Design the pinion that takes a servo motor's torque to the wrist-bending shaft of a robot. Distances are from the motor's flange face. The shaft is 24 mm across, from a collar at 7 mm to its end at 39 mm, and carries an 8 x 7 x 22 key centred at 23 mm; an M10 x 1.25 thread goes on to 53 mm. The driven wheel has 65 teeth of module 2, lies between 47 and 65 mm, and its axis is 95 mm away. The motor goes in last, through a 68 mm hole, and the pinion must then slide past a second wheel on that same axis, 124 mm across, between 26 and 44 mm. A third wheel there, 144 mm across, begins at 68 mm. Torque peaks at 17 N m, speed at 4,000 rpm, in grease. Make 3,000 a year.

A centre distance of 95 mm and 65 teeth of module 2 leave 30 teeth for the pinion. Its tips are 64 mm across: they pass the 68 mm hole, and clear the second wheel by 95 - 62 - 32 = 1 mm on the way in.

The teeth are 20 mm wide and overlap the wheel's by 1 mm on each side, which leaves 2 mm to the second wheel and 2 mm to the third. The peak load is 17 / 0.03 = 570 N, about 570 / (18 x 2 x 0.36) = 44 MPa at the root. Wear and accuracy matter more, so the pinion is hobbed from 16MnCr5, case-hardened and ground.

The 24 mm bore ends at 40 mm, 1 mm past the shaft. A nut on a wide washer can therefore clamp the pinion against the motor's collar. From there the bore opens to 33 mm, which takes washer and nut inside the pinion. The hub is 46 mm across, with a 40 mm land next to the motor.

The part in CadQuery (millimetres):

```python
"""J5 pinion."""

from math import acos, cos, degrees, pi, radians, sin, tan
import cadquery as cq


def polar(r, angle):
    return r * cos(radians(angle)), r * sin(radians(angle))


race_fit = 0.01
backlash, pressure_angle = 0.02, 20  # each tooth is thinned by so much of its module
key_w, key_h, key_sunk = 8, 7, 4  # DIN 6885 A
shaft = 24
motor_collar = 7
case_rear = 150
pinion_count = 30
module = 2
z0, z1 = 197 - 1 - case_rear, 215 + 1 - case_rear
pinion_web = 40
lead = 0.5


def tooth_flank(module, teeth, addendum=1.0, dedendum=1.25):
    """(radius, half the tooth's angle) along an involute, from root to tip."""
    r, angle = module * teeth / 2, radians(pressure_angle)
    base, root, tip = r * cos(angle), r - dedendum * module, r + addendum * module
    radii = [root + (tip - root) * k / 4 for k in range(5)]
    rolls = [acos(min(1, base / q)) for q in radii]
    return [(q, degrees(module * (pi / 2 - backlash) / (2 * r) + tan(angle) - angle - tan(a) + a)) for q, a in zip(radii, rolls)]


def spur_teeth(module, teeth, z0, z1):
    """The gaps between the teeth; a tooth stands on +X."""
    flank, half = tooth_flank(module, teeth, 1.05), 180 / teeth
    left, right = ([polar(r, side * (half - a)) for r, a in flank] for side in (1, -1))
    mouth = (flank[-1][0] + 1, 0)
    gap = (
        cq.Workplane("XY", origin=(0, 0, z0))
        .moveTo(*left[0])
        .spline(left[1:], includeCurrent=True)
        .threePointArc(mouth, right[-1])
        .spline(right[-2::-1], includeCurrent=True)
        .close()
        .extrude(z1 - z0)
        .val()
    )
    return cq.Workplane("XY").polarArray(0, half, 360, teeth).eachpoint(lambda loc: gap.moved(loc))


# (r, z) along its outside and its bore
seat_r, neck_r, tip_r = (40 + race_fit) / 2, 46 / 2, 64 / 2
bore_r, recess_r = shaft / 2, 33 / 2
outer = [
    (seat_r - lead, motor_collar),
    (seat_r, motor_collar + lead),
    (seat_r, 22),
    (neck_r - lead, 22),
    (neck_r, 22 + lead),
    (neck_r, z0),
    (tip_r - lead, z0),
    (tip_r, z0 + lead),
    (tip_r, z1 - lead),
    (tip_r - lead, z1),
]
inner = [
    (bore_r + lead, motor_collar),
    (bore_r, motor_collar + lead),
    (bore_r, pinion_web - lead),
    (bore_r + lead, pinion_web),
    (recess_r, pinion_web),
    (recess_r, z1 - lead),
    (recess_r + lead, z1),
]

blank = cq.Workplane("XZ").polyline(outer + inner[::-1]).close().revolve(360, (0, 0, 0), (0, 1, 0))

keyway_reach = shaft / 2 + key_h - key_sunk + 0.3
keyway = cq.Workplane("XY", origin=(0, 0, motor_collar)).box(
    keyway_reach, key_w, pinion_web - motor_collar, centered=(False, True, False)
)

result = blank.cut(spur_teeth(module, pinion_count, z0, z1)).cut(keyway)
```
